Where a robot's cable loom leaves its duct, something has to hold it so that it neither slides nor chafes on the sheet metal.

The duct is a steel channel, 45 mm wide and 35 deep inside, open on one 45 mm side; a flat lid closes that side later. Measured from the middle of this section, the loom's centre lies 4 mm toward one short wall, at half depth. The loom is a round bundle of 25 mm, made of nine separate leads of 3.5 to 7 mm. Both ends carry plugs, so the leads can't be threaded through; they are laid in from the open side.

Loads are only the loom's own weight and the arm's jerks. Expect dust, some oil and washing water. 400 a year, please.

Leads that come in from the side need an open bush, not a closed grommet. I cut a plug from 8 mm NBR sheet that fills the channel, 45 × 35 mm, with a round hollow of 25 mm at the loom's place and a mouth toward the lid.

The mouth narrows to 12 mm between two rounded lips. A 7 mm lead slips through it easily, one after the other, but the finished 25 mm bundle can't come out again. The hollow wraps about two thirds of the loom, and the lid shuts the rest.

NBR stands the oil and is soft enough not to mark the leads. The shape is the same through its whole thickness, so a simple steel-rule die cuts it in one stroke. It is glued into the channel, since nothing else keeps it from creeping along with the loom.

The bush alone wouldn't stop the loom from sliding: hollow and loom are both 25 mm, so there is no squeeze. A smaller hollow alone is no sure cure, as the loose leads would only close up. So once all nine leads are in, and before the lid goes on, two cable ties, 4.8 mm wide, are drawn tight round the loom, one against each face of the bush. Their heads go on the side where the channel leaves 14 mm beside the loom. There they bear on the rubber, even if the leads close up so far that the straps alone would slip into the hollow.

CAD program (OpenSCAD, mm):

```openscad
// Duct bush.

$fn = 96;

BUNDLE_D = 25;
ELBOW_FAR = 128;
DUCT_Y = [ELBOW_FAR + 5, ELBOW_FAR + 42.5];
DUCT_DEEP = 50;
DUCT_WALL = 2.5;
DUCT_LINE = 113;
DUCT_LAY = DUCT_LINE - 4;
DUCT_W = DUCT_Y[1] - DUCT_Y[0];
DUCT_HALF = [DUCT_DEEP / 2 - DUCT_WALL, (DUCT_W - DUCT_WALL) / 2];

thickness = 8;
corner_r = 2;
lip_u = 8;  // from the middle of the bundle to the centre of each lip

function arc(centre, r, from, to) =
    let (steps = ceil($fn * abs(to - from) / 360))
    [for (i = [0:steps])
        let (angle = from + (to - from) * i / steps)
        centre + r * [cos(angle), sin(angle)]];

// open toward the lid; it keeps the loom off the steel where that leaves the duct,
// and a tight cable tie against each face stops the loom from sliding
module duct_bush() {
    u = DUCT_HALF[0] - corner_r;
    v = DUCT_HALF[1] - corner_r;
    lay = DUCT_LAY - DUCT_LINE;

    // where the straight flanks of the mouth touch the bore
    touch = atan2(v, lip_u) - acos((BUNDLE_D / 2 + corner_r) / norm([lip_u, v]));

    linear_extrude(thickness)
        polygon(concat(
            arc([-u, -v], corner_r, 180, 270),
            arc([u, -v], corner_r, 270, 360),
            arc([u, v], corner_r, 0, 90),
            arc([lay + lip_u, v], corner_r, 90, 180 + touch),
            arc([lay, 0], BUNDLE_D / 2, touch, -180 - touch),
            arc([lay - lip_u, v], corner_r, -touch, 90),
            arc([-u, v], corner_r, 90, 180)
        ));
}

duct_bush();
```
